Where a servo motor's shaft leaves its front shield, a ring on the shaft has to keep dust and splashed coolant from the bearing without rubbing, at up to 3000 rpm. Measured back from the mounting face, the shaft is 20.01 mm across from 0 onward and 19.01 mm ahead of that, the shield's 25 mm bore surrounds it from 1 to 9 mm, and a circlip stands on the shaft from 9.8 mm. The yearly need is 3000.

A seal that may not rub has to be a long, narrow gap. The sleeve is 24.4 mm outside, which leaves 0.3 mm all round in the 25 mm bore, over the bore's full 8 mm.

It is 9.8 mm long, from the shaft's step to the circlip, so it also backs the clip up.

The bore is 19.97 mm, 0.04 less than the shaft, and the press fit alone holds it. That stretches the ring by at most 0.04 / 20 × 210,000 = 420 MPa, comfortable for hardened 420 stainless steel. This steel also resists coolant and the grit that gets into the gap.

The sleeve is turned from bar, hardened, then ground in the bore. Chamfers of 0.3 mm on all edges start it on the shaft.

The model, in build123d:

```python
"""Seal sleeve."""

from build123d import *

CHAMFER = 0.5
FRONT_BEARING = (20, 47, 14)
SLEEVE_D, SLEEVE_L, SLEEVE_PRESS = 24.4, 9.8, 0.03


def turned(profile, mode=Mode.ADD):
    with BuildSketch(Plane.XZ) as section:
        Polygon(*[(d / 2, z) for d, z in profile], align=None)
    revolve(section.sketch, Axis.Z, mode=mode)


def bush(bore, outside, length, inner=CHAMFER, outer=CHAMFER):
    """A ring with lead-in chamfers inside and outside."""
    profile = [(bore + 2 * inner, 0), (outside - 2 * outer, 0), (outside, outer), (outside, length - outer),
               (outside - 2 * outer, length), (bore + 2 * inner, length), (bore, length - inner), (bore, inner)]
    turned(list(dict.fromkeys(profile)))


STEP_CHAMFER = 0.3
SLEEVE_BORE = FRONT_BEARING[0] - SLEEVE_PRESS

with BuildPart() as sleeve:
    bush(SLEEVE_BORE, SLEEVE_D, SLEEVE_L, STEP_CHAMFER, STEP_CHAMFER)

result = sleeve.part
```
